This plate closes the top of a UPS cabinet behind its front panel. It holds the operator console and the two keepers that the panel latches onto. Origin: the middle of its four post screws, in the plane of the posts' front faces.

- Posts: M5 threads at ±234, heights ±18.
- Console: housing 250 × 58 in front, centred at height −2, with blind screw bosses at ±116 for 3.5 mm tapping screws. The plug and the screw heads at its back need a free area of 206 × 48.
- Keepers: in front, with 4.5 mm holes at ±170, heights −5 and 15. Each is pulled forward with up to 100 N.
- Below: a control panel set back, its face 40.5 mm behind the origin, 2 mm thick, top edge at −38. No finger may get in over it. The side walls there stand at ±221.

The roof's lip starts at height 38, and the side covers at ±242.5. 800 a year, dry room.

One folded plate can do all three jobs: hold the console, take the latch pull and roof over the recess below. I make it from 2 mm galvanised DX51D, laser-cut, folded and tapped.

The face is 483 mm wide and 73 mm high, just inside the side covers and the roof's lip. Four 5.5 mm holes take the post screws.

The lower edge is folded back 46 mm. It ends 44 mm behind the posts' faces, past the back of the control panel, and runs 1 mm above that panel's edge. It is 435 mm long, so about 3.5 mm stays open at each wall, too little for a finger.

A window of 214 × 50 mm frees the console's plug and screw heads and is hidden by its housing. The console is screwed on from behind through 3.8 mm holes. The keepers' four holes are tapped M4, because their screws go in from the front.

The model, in build123d:

```python
"""Head plate. Its lower lip reaches back over the control panel and shuts the recess.
Heights run along y; z points to the front, from the plane of the posts' faces."""

from build123d import *

SHEET_T = 2
LIP = 24
CORNER_GAP = 0.5  # between the flanges of a folded corner
CLEAR = {3: 3.4, 4: 4.5, 5: 5.5, 6: 6.6, 8: 9, 12: 13}  # clearance holes by thread
SEAM = 1
LATCH_Z = 1435
KEEPER_X = (162, 184, 202)
KEEPER_PITCH = 20
CONSOLE_Z = 1428
BEZEL_SCREW_X = 116
PLATE_HALF = 241.5
PLATE_SCREW_X = 234
INTERFACE_Y = 42
HEAD_H, HEAD_Z, HEAD_WINDOW = 72, 1430, (214, 50)
EAR_SCREW = 18  # from the top and bottom of a front plate
UP = (Align.CENTER, Align.CENTER, Align.MIN)
CUT = Mode.SUBTRACT
ABOVE = (0, 0, 1)


def both(size):
    return (-size, size)


def around(middle, length):
    return (middle - length / 2, middle + length / 2)


def corners(wide, high, at=(0, 0)):
    return [(u, v) for u in around(at[0], wide) for v in around(at[1], high)]


def level(z):
    return Plane.XY.offset(z)


def slab(xs, ys, zs, mode=Mode.ADD):
    with Locations((min(xs), min(ys), min(zs))):
        Box(*(abs(b - a) for a, b in (xs, ys, zs)), align=Align.MIN, mode=mode)


def drill(spots, way, d, deep):
    with Locations(*[Plane(spot, z_dir=way) for spot in spots]):
        Cylinder(d / 2, deep, align=UP, mode=CUT)


def flange(edge, out, up, t, high, length, wings=0, inner=1):
    """A square flange. edge: the middle of its outer corner; wings: how far its straight part outruns the bend at each end."""
    plane, outer = Plane(edge, x_dir=out, z_dir=Vector(out).cross(Vector(up))), (inner + 1) * t
    with BuildSketch(plane) as bend:
        with Locations((-outer, outer)):
            Circle(outer)
            Circle(inner * t, mode=CUT)
            Rectangle(outer, outer, align=(Align.MIN, Align.MAX), mode=Mode.INTERSECT)
    with BuildSketch(plane) as leg:
        with Locations((0, outer)):
            Rectangle(t, high - outer, align=(Align.MAX, Align.MIN))
    for outline, long in ((bend.sketch, length), (leg.sketch, length + 2 * wings)):
        extrude(outline.moved(Location(plane.z_dir * -long / 2)), long, dir=plane.z_dir)


def pan(plane, us, vs, t, lips, way=1, inset=0):
    """A sheet with its outer face on the plane, and flanges of the heights lips at us[0], us[1], vs[0], vs[1] (0: none).
    way: the side of the plane that it lies on; inset: how far the last two flanges end short of the corners."""
    up = plane.z_dir * way
    u0, u1, v0, v1 = (end + side * 2 * t * bool(lip) for end, side, lip in zip((*us, *vs), (1, -1, 1, -1), lips))
    u, v = (u0 + u1) / 2, (v0 + v1) / 2
    with BuildSketch(plane) as web:
        with Locations((u, v)):
            Rectangle(u1 - u0, v1 - v0)
    extrude(web.sketch, t, dir=up)
    shut = all(lips) and not inset
    for end, side, lip in zip(us, (-1, 1), lips[:2]):
        if lip:
            flange(plane.from_local_coords((end, v)), plane.x_dir * side, up, t, lip, v1 - v0, 2 * t * shut)
    for end, side, lip in zip(vs, (-1, 1), lips[2:]):
        if lip:
            length = us[1] - us[0] - 2 * inset if inset else u1 - u0
            flange(plane.from_local_coords((u, end)), plane.y_dir * side, up, t, lip, length, (t - CORNER_GAP) * shut)


def ear_holes(high):
    return corners(2 * PLATE_SCREW_X, high - 2 * EAR_SCREW)


KEEPER_SCREW_X = KEEPER_X[0] + 8

console, keepers = CONSOLE_Z - HEAD_Z, corners(2 * KEEPER_SCREW_X, KEEPER_PITCH, (0, LATCH_Z - HEAD_Z))
with BuildPart() as plate:
    pan(level(SHEET_T), both(PLATE_HALF), (-HEAD_H / 2 - SEAM, HEAD_H / 2), SHEET_T, (0, 0, INTERFACE_Y + 2 * SHEET_T, 0), way=-1, inset=LIP)
    for d, spots in ((CLEAR[5], ear_holes(HEAD_H)), (3.8, [(x, console) for x in both(BEZEL_SCREW_X)]), (4, keepers)):  # tapped M4 for the keepers
        drill([(x, y, 0) for x, y in spots], ABOVE, d, SHEET_T)
    slab(around(0, HEAD_WINDOW[0]), around(console, HEAD_WINDOW[1]), (0, SHEET_T), CUT)

result = plate.part
```
